One person should be able to slide a 31.5 kg fan into a duct and find its bolt holes already level. Two rails on the duct's floor do this; design the rail.

- The fan's axis must lie 390 mm above the floor. The soles of its feet are 355 mm below the axis.
- The feet are 30 mm wide, 280 mm long and 330 mm apart between centres; one runs on each rail.
- The fan's casing is 300 mm long, and its motor stands out 45 mm more toward the inlet. It comes in from the duct's inlet and is bolted to an upright partition 456 mm from the inlet end.
- The floor is thin sheet and cannot take a point load.
- Outdoor air flows past, damp at times, -20 to 50 °C.
- 400 are needed a year.

The height follows from the fan: 390 - 355 = 35 mm from floor to sole. At that height the flange's holes meet those in the partition without lifting.

The rail is a channel with its open side down, laser cut from 2 mm galvanised sheet and folded twice. Its top is 55 mm wide, so a 30 mm foot keeps 12.5 mm on each side and stays on the flat between the bends even if the fan is pushed in a little askew. The two legs stand on the floor along their full length and spread the 31.5 x 9.81 / 2 = 155 N that each rail carries, so the thin sheet sees no point load.

At 450 mm long it runs from the partition to 6 mm inside the duct's inlet. The front ends of the fan's feet can be set down right at the opening and the fan pushed the 450 mm to the partition, its rear held up until its weight is over the rails. There are no holes: the rail is tacked in place, and the partition holds the fan.

CAD program (CadQuery, mm):

```python
"""Fan rail. The fan slides in on two of these, at the height of its bolts.
The rail's top is z = 0 and the duct's floor z = -35; the fan slides along y."""

import cadquery as cq

STOUT = 2
FAN_RAIL_W, FAN_RAIL_L, FAN_RAIL_H = 55, 450, 35

width = FAN_RAIL_W
height = FAN_RAIL_L
t = STOUT
depth = FAN_RAIL_H

# each inside radius is one thickness
inside = (
    cq.Workplane("XY", origin=(0, 0, -depth))
    .box(width - 2 * t, height, depth - t, centered=(True, True, False))
    .edges("|Y and >Z")
    .fillet(t)
)

result = (
    cq.Workplane("XY", origin=(0, 0, -depth))
    .box(width, height, depth, centered=(True, True, False))
    .edges("|Y and >Z")
    .fillet(2 * t)
    .cut(inside)
)
```
